Design the tube at the core of a pleated oil mist cartridge. It keeps the pleats out of the middle and helps to carry the clamp load from one end cap to the other.

The caps' inner floors are 268 mm apart, and they are flat from 116 to 222 across. The tube stands on both. The inner folds of the pleats lie on a 160 circle. Each end is set in resin 8 deep, which is poured into the cap and has to reach both sides of the tube. Liquid that gathers in the pleats just above the resin must be able to run inward.

Gas flows outward through the tube at 0.15 m3/s, and should pass it far slower than the 28 m/s of the inlet. The clamp load is 1.9 kN. A second tube shares it, but size yours for all of it. The gas is air with water vapour and mineral oil, 5 to 80 C. Quantity: 600 a year.

Slotted sheet passes the gas and still stands up as a column. I take 1 mm galvanised steel, whose zinc suits damp gas, punch it flat, then roll and weld it to 159 outside. That leaves 0.5 to the pleats. The length is 268, so metal sets the distance between the caps.

The slots are 40 x 5, in 36 columns. The five full rows give 180 slots of 195 mm2, or 35,000 mm2, and the gas passes at 0.15 / 0.035 = 4.3 m/s.

The slots run lengthwise, so straight strips 8.8 wide remain between them from end to end. Together they have 36 x 8.8 x 1 = 317 mm2, and the full clamp load puts only 6 MPa on them.

At each end the row runs out as notches 13 deep. Resin flows through the first 8, and the remaining 5 stays open to drain the pleats. The weld seam lies between two columns, on plain metal.

The part in FreeCAD (millimetres):

```python
"""Inner support."""

import FreeCAD as App
import Part
from FreeCAD import Vector

CARTRIDGE_L = 270
CAP_T = 1
LAYER_L = CARTRIDGE_L - 2 * CAP_T
INNER_D = 159
SUPPORT_T = 1
SLOT_L, SLOT_W, SLOT_PITCH, SLOT_ROWS = 40, 5, 47, 7  # the end rows run out as notches, which pass the resin and drain the pleats
INNER_SLOTS = 36


def ring(outside, bore, height):
    """A ring or tube standing on z = 0."""
    return Part.makeCylinder(outside / 2, height).cut(Part.makeCylinder(bore / 2, height))


def slot(x, z, depth):
    """An upright slot centred on (x, 0, z), running along +x."""
    r = SLOT_W / 2
    h = SLOT_L / 2 - r
    a, b = Vector(x, r, z - h), Vector(x, r, z + h)
    c, d = Vector(x, -r, z + h), Vector(x, -r, z - h)
    wire = Part.Wire([
        Part.LineSegment(a, b).toShape(),
        Part.Arc(b, Vector(x, 0, z + h + r), c).toShape(),
        Part.LineSegment(c, d).toShape(),
        Part.Arc(d, Vector(x, 0, z - h - r), a).toShape(),
    ])
    return Part.Face(wire).extrude(Vector(depth, 0, 0))


outside = INNER_D
columns = INNER_SLOTS

column = []
for row in range(SLOT_ROWS):
    z = LAYER_L / 2 + (row - (SLOT_ROWS - 1) / 2) * SLOT_PITCH
    column.append(slot(outside / 2 - 2 * SUPPORT_T, z, 4 * SUPPORT_T))

slots = []
for i in range(columns):
    angle = 180 / columns + i * 360 / columns
    slots += [s.rotated(Vector(0, 0, 0), Vector(0, 0, 1), angle) for s in column]

part = ring(outside, outside - 2 * SUPPORT_T, LAYER_L).cut(slots)

result = part
Part.show(result)
```
